We need a part that holds a foam dust mat over the fan inlet on the back of a benchtop analyser. Take the fan's axis on the back panel as datum. The fan's bore is 76.4 mm. The mat is 87 mm wide, 84 high and 4 thick, and must be held squeezed to 3 mm. Four round spacers, 3 mm high and 6 mm across, stand on the panel at 47 mm to each side and 39 mm above and below the axis; each takes an M3 screw. The mat's pull tab reaches 54 mm above the axis, and users draw the mat out upward by it, leaving your part in place. Below, a screw head reaches up to 47 mm from the axis; to one side, the mains inlet begins 55 mm from it. The load is only the foam's push and the air's drag. The room is dusty with flour. 120 a year.

The part has to press on the mat's rim and cover as little of the fan as it can. A flat piece of 1.5 mm aluminium 5052 does this, laser-cut in one operation with no bends.

It measures 104 × 88 mm. That leaves 3.3 mm of metal outside the four 3.4 mm screw holes and stays clear of the screw head below. The top edge lies 44 mm above the axis, so 10 mm of the tab stands free to grip.

One open square of 76.4 mm would let the foam bulge, so two 3 mm bars divide it into three windows. Over the fan's bore the bars cover 2 × 3 × 72 = 430 mm² of 4,580, about 9 %. The rim still holds 5.3 mm of foam at each side, 5.8 mm above and 3.8 mm below.

The model, in build123d:

```python
"""Filter frame."""

from build123d import *

CLEARANCE = {1.6: 1.8, 2: 2.4, 3: 3.4, 4: 4.5, 5: 5.5, 6: 6.6}  # ISO 273, medium
FILTER_SIZE = (87, 84)
FILTER_FRAME, FILTER_FRAME_T, FILTER_WINDOWS, FILTER_BAR = (104, 88), 1.5, 3, 3
FILTER_SPACER = (3.2, 6, 3)  # the foam is squeezed by a quarter
FILTER_SCREWS = [(x, y * (FILTER_SIZE[1] - FILTER_SPACER[1]) / 2) for x in (-47, 47) for y in (-1, 1)]
FAN_BORE = 76.4

pitch = (FAN_BORE + FILTER_BAR) / FILTER_WINDOWS
with BuildPart() as frame:
    with BuildSketch():
        RectangleRounded(*FILTER_FRAME, 4)
        with Locations(*FILTER_SCREWS):
            Circle(CLEARANCE[3] / 2, mode=Mode.SUBTRACT)
        with GridLocations(pitch, 0, FILTER_WINDOWS, 1):
            RectangleRounded(pitch - FILTER_BAR, FAN_BORE, 3, mode=Mode.SUBTRACT)
    extrude(amount=FILTER_FRAME_T)

result = frame.part
```
